This plate carries the tilt gearbox of a welding positioner. Its datum is the pinion's centre; x points to the cradle's tilt axis, 355 mm away, and y lies across.

- Gearbox on one face: 160 mm flange, 110 mm spigot 4 high, four M10 threads on a 130 circle, the first at -41 degrees. The 100 mm pinion must pass through.
- On the other face: three spacers at (-4, 82), (-4, -82) and (-102, 0), with 19.8 mm pilots 3 long. M12 bolts come through them and reach 18 mm beyond the spacers' shoulders.
- The gearbox stands in a window of the frame's wall. The window's sill, 8 mm thick, has its upper corners at (27, -84) and (35, -85), and the wall runs on from there towards -y. The plate must clear it.
- Tooth force: 6.2 kN.
- The plate also has to stop the cradle if the limit switches fail. The cradle's flat underside, 40 mm below the axis and ending 266 mm from it, must be caught 2.5 degrees outside the 0 to 135 degree travel, at either end. At level, the cradle lies 21 degrees above the x line. Stop force: 20 kN.

I let one plate do both jobs, because gearbox and stops then share the same datum. It is 20 mm S235: laser cut, drilled and tapped, with the gearbox's register and the spacers' seats milled in one set-up so that the mesh distance holds.

A 110 mm hole locates the spigot and lets the pinion through. Three ears of 18 mm radius surround the spacer holes. Each has a seat 20 mm across and 4 deep, then M12 thread; the bolts engage over 14 mm.

Towards the tilt axis the plate grows a nose that ends about 110 mm from the pinion's centre. Its two flanks lie exactly where the cradle's underside arrives at -2.5 and at 137.5 degrees, so the contact is flat, not on a corner. Each flank meets the cradle over 20 mm, from 246 mm off the axis to the cradle's edge. 20 kN on 20 × 20 mm is 50 MPa, so the stop won't dent.

The part in FreeCAD (millimetres):

```python
"""Drive plate."""

import FreeCAD as App
import Part
from FreeCAD import Vector
from math import acos, atan2, cos, degrees, hypot, radians, sin

TILT_TRAVEL, OVERRUN = 135, 2.5  # the switches end the travel; the hard stops lie so much further at each end
PLATE = 20  # thickness of this plate, and of the cradle
CRADLE_TOP = -20
CRADLE_UNDER = CRADLE_TOP - PLATE
TILT_MODULE, SECTOR_TEETH = 5, 124
PINION_TEETH = 18
TILT_CENTRES = TILT_MODULE * (SECTOR_TEETH + PINION_TEETH) / 2
DRIVE_DIP = 21  # the line from the tilt axis to the pinion falls by this angle
SPACERS = [(4, 82), (102, 0), (4, -82)]  # from the pinion: along that line, and across it
DRIVE_EAR_R = 18
DRIVE_SWING = 20
PILOT_D = 20
PILOT_DEPTH = 4
STOP_FROM, STOP_TO = 246, 270  # the drive plate's stop faces, along the cradle's underside
DRIVE_WAIST = (46, -63)  # clears the sill of the wall's window
FLANGE_PCD = 130
SPIGOT_D = 110
CLEAR = {4: 4.5, 5: 5.5, 6: 6.6, 8: 9, 10: 11, 12: 13.5}


def polar(radius, angle):
    return radius * cos(radians(angle)), radius * sin(radians(angle))


def circle_of(diameter, count, start=0):
    return [polar(diameter / 2, start + k * 360 / count) for k in range(count)]


DRIVE_FLANGE_AT = circle_of(FLANGE_PCD, 4, -DRIVE_DIP - DRIVE_SWING)


def on_stop(tilt, x):
    """Where a point of the cradle's underside lies on the drive plate, at this tilt."""
    along, across = polar(hypot(x, CRADLE_UNDER), degrees(atan2(CRADLE_UNDER, x)) + tilt + DRIVE_DIP)
    return TILT_CENTRES - along, across


def drive_plate_outline():
    """x points from the pinion to the tilt axis. The cradle comes to rest on one flank of the nose or the other if it overruns."""
    def facing(ear, point, side):
        dx, dy = point[0] - ear[0], point[1] - ear[1]
        return degrees(atan2(dy, dx) + side * acos(DRIVE_EAR_R / hypot(dx, dy)))

    def on_ear(ear, angle):
        return Vector(*ear, 0) + Vector(*polar(DRIVE_EAR_R, angle), 0)

    def ear_arc(ear, start, end):
        return Part.Arc(on_ear(ear, start), on_ear(ear, (start + end) / 2), on_ear(ear, end)).toShape()

    upper, middle, lower = [(-u, v) for u, v in SPACERS]
    nose = [DRIVE_WAIST] + [on_stop(TILT_TRAVEL + OVERRUN, -x) for x in (STOP_TO, STOP_FROM)] + [on_stop(-OVERRUN, x) for x in (STOP_FROM, STOP_TO)]
    top, bottom = facing(upper, nose[-1], 1), facing(lower, nose[0], -1)  # the ways that the straight edges face
    rear = degrees(atan2(upper[0] - middle[0], -upper[1]))
    edges = [
        ear_arc(upper, top, rear),
        Part.LineSegment(on_ear(upper, rear), on_ear(middle, rear)).toShape(),
        ear_arc(middle, rear, 360 - rear),
        Part.LineSegment(on_ear(middle, -rear), on_ear(lower, -rear)).toShape(),
        ear_arc(lower, -rear, bottom),
    ]
    edges += Part.makePolygon([on_ear(lower, bottom)] + [Vector(x, y, 0) for x, y in nose] + [on_ear(upper, top)]).Edges
    return Part.Face(Part.Wire(edges))


plate = drive_plate_outline().extrude(Vector(0, 0, PLATE))

holes = [Part.makeCylinder(SPIGOT_D / 2, PLATE + 2, Vector(0, 0, -1))]
for x, y in DRIVE_FLANGE_AT:
    holes.append(Part.makeCylinder(CLEAR[10] / 2, PLATE + 2, Vector(x, y, -1)))
for u, v in SPACERS:
    holes.append(Part.makeCylinder(12 / 2, PLATE + 2, Vector(-u, v, -1)))  # M12
    holes.append(Part.makeCylinder(PILOT_D / 2, PILOT_DEPTH + 1, Vector(-u, v, PLATE - PILOT_DEPTH)))
for hole in holes:
    plate = plate.cut(hole)

result = plate
Part.show(result)
```
